- Links the front and rear arms on one side of a quadcopter, so that a blow on one arm's tip is shared by the other.
- Lies flat under both arms, which run outward at 35 degrees to the craft's transverse axis.
- Each arm has two 3.2 mm holes for M3 screws put in from above. From the craft's centre, x outward and y forward, they are at (118.8, ±90.4) and (125.3, ±95.0) mm.
- The screws must tighten with one tool, from above.
- When one motor pulls fully and the other idles, one end rises 1 mm against the other. The part should follow without resisting much.
- It must fit the left and the right side.
- 24,000 a year; exposed to grass, stones and sun.

The link has to be stiff in its own plane and soft across it, which a thin flat strip does. I rout it from 2 mm carbon-epoxy sheet. With 1 mm of lift over the 181 mm between the inner screws, the bending stress is 3 x 55,000 x 2 x 1 / 181² = 10 MPa, which the sheet's 600 MPa covers easily.

Two screws at each end hold the angle between arm and strip, where a single one would be a pivot. Their holes are 4.2 mm and take pressed-in M3 nuts, so a hex key from above is enough.

The strip is about 202 mm long and 7 mm wide at its waist. It widens toward the ends to make room for the nuts, and the ends are cut at the arms' angle. There is a triangular window near one end. Turned over, the bare piece serves the other side. The nuts are pressed in only then, always from the face that lies below, so that the screws draw them against the strip.

The model, in build123d:

```python
"""Brace, as it lies on the right side: x = 0 is 118 mm outward of the craft's centre, y runs forward from that centre, and z = 0 is the underside."""

import math
from build123d import *

MOTOR_X, MOTOR_Y = 165, 136
ARM_ANGLE = 35
QUADRANTS = [(1, -1), (1, 1), (-1, 1), (-1, -1)]
PRESS_NUT_HOLE = 4.2
BRACE_T = 2
EAR_HOLES = [(-64, -10.8), (-56, -10.8)]
BRACE = [(114.3, 93, 3), (114.3, -93, 3), (129.8, -104, 3), (129.8, -82, 30), (121.5, -35, 150), (121.5, 25, 150), (129.8, 80, 30), (129.8, 104, 3)]
BRACE_WINDOW = [(123, 48, 1.2), (127.6, 81, 1.5), (121.3, 81, 1.5)]
BRACE_X = 118
COS, SIN = math.cos(math.radians(ARM_ANGLE)), math.sin(math.radians(ARM_ANGLE))


def outline(corners, plane=Plane.XY):
    """A face through corners (x, y, radius)."""
    with BuildSketch(plane) as sketch:
        with BuildLine():
            FilletPolyline(*[c[:2] for c in corners], radius=[c[2] for c in corners], close=True)
        make_face()
    return sketch.sketch


def from_arm(u, v, rotor=1):
    """A point of an arm, in the frame; v counts away from the brace."""
    sx, sy = QUADRANTS[rotor]
    return (sx * (MOTOR_X + u * COS - v * SIN), sy * (MOTOR_Y + u * SIN + v * COS))


EAR_POINTS = [from_arm(*hole, rotor) for rotor in range(4) for hole in EAR_HOLES]

with BuildPart() as brace:
    extrude(outline([(x - BRACE_X, y, r) for x, y, r in BRACE]), BRACE_T)
    extrude(outline([(x - BRACE_X, y, r) for x, y, r in BRACE_WINDOW]), BRACE_T, mode=Mode.SUBTRACT)
    with Locations(*[(x - BRACE_X, y) for x, y in EAR_POINTS if x > 0]):
        Hole(PRESS_NUT_HOLE / 2)

result = brace.part
```
